At the pushing end of a two-tier hospital cart stand two posts. They carry the handle and a share of the upper tier. Heights are above the floor.

- Foot: against the inner face of a steel frame side that spans 410 to 490 mm. A robot passes below 410, and the post's foot gets a plastic plug with a 5 mm head.
- Both trays have openings of 26 × 51 mm for the post, the longer side along the cart.
- Upper tier: a flat bar lies 1.5 mm off the post's inboard face, with an M6 screw at 985.5 mm. It brings up to 490 N down.
- Handle: a plastic cap slips over the top. Its socket is 25.5 × 50.5 mm and ends at 1,162 mm; an M4 screw enters from inboard at 1,147 mm.
- Staff push with up to 250 N in all, at 1,180 mm, along the cart.
- 600 posts a year.

The openings and the cap suit standard 25 × 50 mm tube, with its deep side along the push. I take S235 with a 2 mm wall, sawn to 737 mm, since its foot is welded to a steel frame.

One post takes 125 N, acting 690 mm above the frame: 86 N m. With a section modulus of about 3,350 mm³ that is 26 MPa, so the wall is ample.

The foot starts at 425 mm. That gives 65 mm of height against the frame side, and the plug's head still ends 10 mm above the robot's space. The top ends at 1,162 mm, where it meets the socket's end.

Both screw holes are in the inboard face. The M6 screw carries a tier, and a 2 mm wall would give it only two turns, so a 9 mm hole takes a blind rivet nut, whose head fills the 1.5 mm to the bar. The M4 screw only holds the cap, and is tapped straight into the wall.

The model, in CadQuery:

```python
"""Cart near upright, a post at the pushing end. z = 0 is its foot, 425 mm above the floor; -x is inboard, and y runs along the cart."""

import cadquery as cq

RIVET_NUT_HOLE = 9
CART_Z = 410
TUBE_WALL = 2
APRON = (40, 80)
CART_TOP = CART_Z + APRON[1]
UPRIGHT = (25, 50)
UPRIGHT_FOOT = 425
UPRIGHT_TOP = (1162, 1112)
TUB_Z = (CART_TOP, 993)
SLAT = (20, 20)
BEARER = (6, 25)
BEARER_Z = TUB_Z[1] - SLAT[1] + BEARER[1] / 2
CAP_SCREW_Z = 1147


def box_tube(section, length, wall=TUBE_WALL):
    bore = (
        cq.Workplane("XY")
        .rect(section[0] - 2 * wall, section[1] - 2 * wall)
        .extrude(length)
        .edges("|Z")
        .fillet(wall)
    )
    return cq.Workplane("XY").rect(*section).extrude(length).edges("|Z").fillet(2 * wall).cut(bore)


def inboard_hole(z, diameter):
    """A cutter for a hole through the inboard wall, z above the floor."""
    return (
        cq.Workplane("YZ", origin=(-UPRIGHT[0] / 2, 0, z - UPRIGHT_FOOT))
        .circle(diameter / 2)
        .extrude(TUBE_WALL)
    )


def upright(top):
    return box_tube(UPRIGHT, top - UPRIGHT_FOOT).cut(inboard_hole(BEARER_Z, RIVET_NUT_HOLE))


result = upright(UPRIGHT_TOP[0]).cut(inboard_hole(CAP_SCREW_Z, 4))
```
